Grippers of up to 180 kg, load included, bolt to this piece, which turns at the end of a palletizing robot and must offer a face to ISO 9409-1-160-6-M10 with a 100 mm pilot. Taking the tool face as zero, a hollow reducer's output of 150 mm diameter ends 22 mm above it, with six M10 threads on 122 mm, a 10 mm pin hole for clocking and an 88 mm sealing ring. A tube of 48 mm with a 52 mm press seat passes up the middle with air and signals. The torque peaks at 1,225 N m; spent grease from the reducer must be able to leave here, and a two-pin gauge needs a 6 mm hole 12 mm above the tool face to set the zero angle.

Everything but the holes is round, so I turn it from C45 and drill it in jigs. The outside is 200 mm. A 4 mm rim on top centres on the reducer's 150 mm output, and an 8 mm deep recess below forms the 100 mm pilot.

Six M10 screws go up from the tool side, with their heads sunk so that the tool face stays flat. At about 40 kN each they hold 6 x 40 x 0.15 x 0.061 m = 2.2 kN m by friction, against the peak of 1.2. The pin therefore only locates.

The tool's six threads lie on 160 mm, outside the sunk heads. A 2 mm deep gallery inside the sealing ring gathers spent grease. A radial 8 mm hole leads it to a plug in the rim, where a fitter can reach it with the gripper in place. The gauge hole is reamed in the rim too.

The model, in build123d:

```python
"""Tool flange."""

import math
from collections import namedtuple
from build123d import *

STOCK = 4
LEAD_IN = 0.8
PITCH = {3: 0.5, 4: 0.7, 5: 0.8, 6: 1, 8: 1.25, 10: 1.5, 12: 1.75, 16: 2, 20: 2.5, 24: 3}
CLEAR = {3: 3.4, 4: 4.5, 5: 5.5, 6: 6.6, 8: 9, 10: 11, 12: 13.5, 16: 17.5}
SINK = {5: 10, 6: 11, 8: 15, 10: 18, 12: 20, 16: 26}
SIDES = {"+X": (1, 0, 0), "-X": (-1, 0, 0), "+Y": (0, 1, 0), "-Y": (0, -1, 0), "+Z": (0, 0, 1), "-Z": (0, 0, -1)}
Round = namedtuple("Round", "r z radius")  # a rounded corner of a turned section
Hub = namedtuple("Hub", "x y r")  # an outline wraps round it
Bore = namedtuple("Bore", "side at steps face", defaults=[0])  # steps: (diameter, depth); face: the diameter that is faced
Holes = namedtuple("Holes", "side spots d depth kind sink pitch cone", defaults=["drill", None, 0, 0])  # drill, tap or ream; sink: (diameter, height) over the spot; cone: a countersink's diameter
Pad = namedtuple("Pad", "side low high")  # a faced pad: two corners of the stock that comes off
Keyway = namedtuple("Keyway", "side start end wide deep")  # along Z: the middles of its round ends, on its floor
Reducer = namedtuple("Reducer", "rim body carrier length case_end rim_from rim_to rim_circle rim_screws carrier_circle carrier_screws bore seal")  # heights from the output face; screws: count, size, and on the rim the first one's angle
WRIST_REDUCER = Reducer(222, 182, 150, 68, 68, 16, 40, 204, (8, 8, 22.5), 122, (6, 10), 66, 88)
Stage = namedtuple("Stage", "module pinion wheel width low journal hub circle screw tube ratio drop")  # the spur stage before a hollow reducer; drop: the pinion's end from the motor's flange
WRIST_STAGE = Stage(2, 30, 70, 16, 84, 65, 98, 84, 6, 48, 32.54, 59)
GALLERY = 2  # a recess under each carrier gathers the spent grease for its outlet
ZERO_GAUGE = 6
ZERO_FLANGE = 12
TOOL_FLANGE_T = 22
TOOL_D, TOOL_PILOT, TOOL_CIRCLE = 200, 100, 160


def outline(corners, grow=0.0):
    """A face through corners (x, y, radius) and round hubs, anticlockwise, grown all round."""
    count = len(corners)
    spots = [Vector(c[0], c[1]) for c in corners]
    wraps = [c.r if isinstance(c, Hub) else 0 for c in corners]
    normals = []
    for k in range(count):
        step = spots[(k + 1) % count] - spots[k]
        lean = math.degrees(math.asin((wraps[(k + 1) % count] - wraps[k]) / step.length))
        normals.append(step.normalized().rotate(Axis.Z, -90 - lean))
    arcs = []
    for k, corner in enumerate(corners):
        before, after = normals[k - 1], normals[k]
        turn = math.degrees(math.atan2(before.cross(after).Z, before.dot(after)))
        if isinstance(corner, Hub):
            centre, radius, turn = spots[k], corner.r, turn % 360
        else:
            radius = math.copysign(corner[2] if len(corner) > 2 else 0, turn)
            centre = spots[k] - (before + after) * (radius / (1 + before.dot(after)))
        arcs.append([centre + before.rotate(Axis.Z, turn * part) * (radius + grow) for part in (0, 0.5, 1)])
    edges = []
    for arc, following in zip(arcs, arcs[1:] + arcs[:1]):
        if (arc[2] - arc[0]).length > 1e-6:
            edges.append(Edge.make_three_point_arc(*arc))
        edges.append(Edge.make_line(arc[2], following[0]))
    return Face(Wire(edges))


def turned(section):
    """A body of revolution about Z from its half section (r, z, corner radius)."""
    with BuildPart() as part:
        revolve(Plane.XZ * outline(section), Axis.Z)
    return part.part


def eased(section):
    """A half section, anticlockwise, with a chamfer on each outer corner: 0.5, or the corner's third size."""
    out = []
    for before, corner, after in zip(section[-1:] + section, section, section[1:] + section[:1]):
        a, b, c = (Vector(p[0], p[1]) for p in (before, corner, after))
        size = corner[2] if len(corner) > 2 else 0.5
        if isinstance(corner, Round):
            out.append(corner)
        elif b.X and size and (b - a).cross(c - b).Z > 0:
            out += [tuple(b + (other - b).normalized() * size)[:2] for other in (a, c)]
        else:
            out.append(corner[:2])
    return out


def prism(plane, corners, low, high):
    """An outline on a plane, extruded from low to high along its normal."""
    with BuildPart() as part:
        extrude(plane.offset(low) * outline(corners), high - low, dir=plane.z_dir)
    return part.part


def facing(side, at):
    """The place of a face at a point, its Z toward that side."""
    return Plane(at, x_dir=(0, 1, 0) if side[1] == "X" else (1, 0, 0), z_dir=SIDES[side]).location


def circle_of(side, at, diameter, count, start=0.0):
    """The points of a bolt circle."""
    return [tuple((facing(side, at) * Rot(Z=start + 360 * k / count) * Pos(diameter / 2)).position) for k in range(count)]


def has_lead_in(bore, d):
    """A step is chamfered unless it lies behind a narrow shoulder."""
    return not any(0 < wider - d < 13 for wider, _ in bore.steps)


def bore_section(bore):
    """Half section of a stepped bore below its face."""
    section, top = [(0, 3 * STOCK)], 0
    if bore.face:
        section += [(bore.face / 2, 3 * STOCK), (bore.face / 2, 0)]
    else:
        section += [(bore.steps[0][0] / 2 + LEAD_IN, 3 * STOCK)]
    for d, depth in bore.steps:
        section += [(d / 2 + LEAD_IN, -top), (d / 2, -top - LEAD_IN)] if has_lead_in(bore, d) else [(d / 2, -top)]
        section.append((d / 2, -depth))
        top = depth
    return section + [(0, -top)]


def hole_section(holes):
    """Half section of a hole: its counterbore, its thread at the major diameter, the tap drill and its point."""
    r, depth = holes.d / 2, holes.depth
    section = [(0, holes.sink[1]), (holes.sink[0] / 2, holes.sink[1]), (holes.sink[0] / 2, 0), (r, 0)] if holes.sink else [(0, 1), (r, 1)]
    if holes.cone:
        section = [(0, 1), (holes.cone / 2, 1), (holes.cone / 2, 0), (r, r - holes.cone / 2)]
    if holes.kind == "tap":
        pitch = holes.pitch or PITCH[holes.d]
        section += [(r, -depth), (r - pitch / 2, -depth)]
        r, depth = r - pitch / 2, depth + 3 * pitch
    return section + [(r, -depth), (0, -depth - r * math.tan(math.radians(20)) * (holes.d <= 25))]


def machined(feature):
    """What the machining of a faced pad, a keyway, a bore or a set of holes takes away."""
    if isinstance(feature, Pad):
        return [Solid.make_box(*(Vector(feature.high) - Vector(feature.low)), Plane(feature.low))]
    if isinstance(feature, Keyway):
        start, end = Vector(feature.start), Vector(feature.end)
        return [prism(Plane(start, x_dir=end - start, z_dir=SIDES[feature.side]), [Hub(0, 0, feature.wide / 2), Hub((end - start).length, 0, feature.wide / 2)], 0, feature.deep + 1)]
    if isinstance(feature, Bore):
        return [facing(feature.side, feature.at) * turned(bore_section(feature))]
    hole = turned(hole_section(feature))
    return [facing(feature.side, spot) * hole for spot in feature.spots]


def machine(features):
    """Cuts the features from the part that is being built: pads and keyways, then bores, then holes."""
    for kind in (Pad, Keyway, Bore, Holes):
        if solids := [solid for feature in features.values() if isinstance(feature, kind) for solid in machined(feature)]:
            add(solids, mode=Mode.SUBTRACT, clean=False)


def carrier_dowel(drive, place=Pos()):
    """The diamond pin that clocks a link on a carrier, midway between two screws."""
    return tuple((place * Rot(Z=15 + 180 / drive.carrier_screws[0]) * Pos(drive.carrier_circle / 2)).position)


def flange_holes(circle, count, screw, seat, sunk, side="-Z", start=0):
    """Counterbored screw holes through a flange."""
    return {"screws": Holes(side, circle_of("+Z", (0, 0, seat), circle, count, start), CLEAR[screw], 4 + (abs(seat) if abs(seat) < 9 else 16), sink=(SINK[screw], sunk + 1))}


def grease_outlet(side, at, length):
    """A radial way for a reducer's spent grease, tapped for a flush plug."""
    return {"grease outlet": Holes(side, [at], 10, 12, "tap", pitch=1), "grease way": Holes(side, [at], 8, length)}


def tool_flange_section():
    bore, pilot, gallery, top = WRIST_STAGE.tube / 2 + 2, WRIST_REDUCER.carrier / 2, WRIST_REDUCER.seal / 2 - 3, TOOL_FLANGE_T
    return eased([(bore, 8), (TOOL_PILOT / 2, 8), (TOOL_PILOT / 2, 0), (TOOL_D / 2, 0, 1), (TOOL_D / 2, top + 4, 1), (pilot, top + 4), (pilot, top), (gallery, top), (gallery, top - GALLERY), (bore, top - GALLERY)])


def tool_flange_ways():
    return {
        **grease_outlet("-X", (-TOOL_D / 2, 0, 14), 67),
        "way from the reducer": Holes("+Z", [(-37, 0, TOOL_FLANGE_T - GALLERY)], 7, 5),
        "carrier dowel": Holes("+Z", [carrier_dowel(WRIST_REDUCER, Pos(Z=TOOL_FLANGE_T) * Rot(Z=180))], 10, 14, "ream"),
        "mastering hole": Holes("-Y", [(0, -TOOL_D / 2, ZERO_FLANGE)], ZERO_GAUGE, 10, "ream"),
    }


def tool_flange_holes():
    return {
        **flange_holes(WRIST_REDUCER.carrier_circle, 6, 10, 11, 11, start=15),
        "tool screws": Holes("-Z", circle_of("+Z", (0, 0, 0), TOOL_CIRCLE, 6, 30), 10, 15.5, "tap"),
        "tool dowel": Holes("-Z", [(TOOL_CIRCLE / 2, 0, 0)], 10, 14, "ream"),
    }


section = tool_flange_section()
features = tool_flange_holes() | tool_flange_ways()

with BuildPart() as part:
    revolve(Plane.XZ * outline(section), Axis.Z)
    machine(features or {})

result = part.part
```
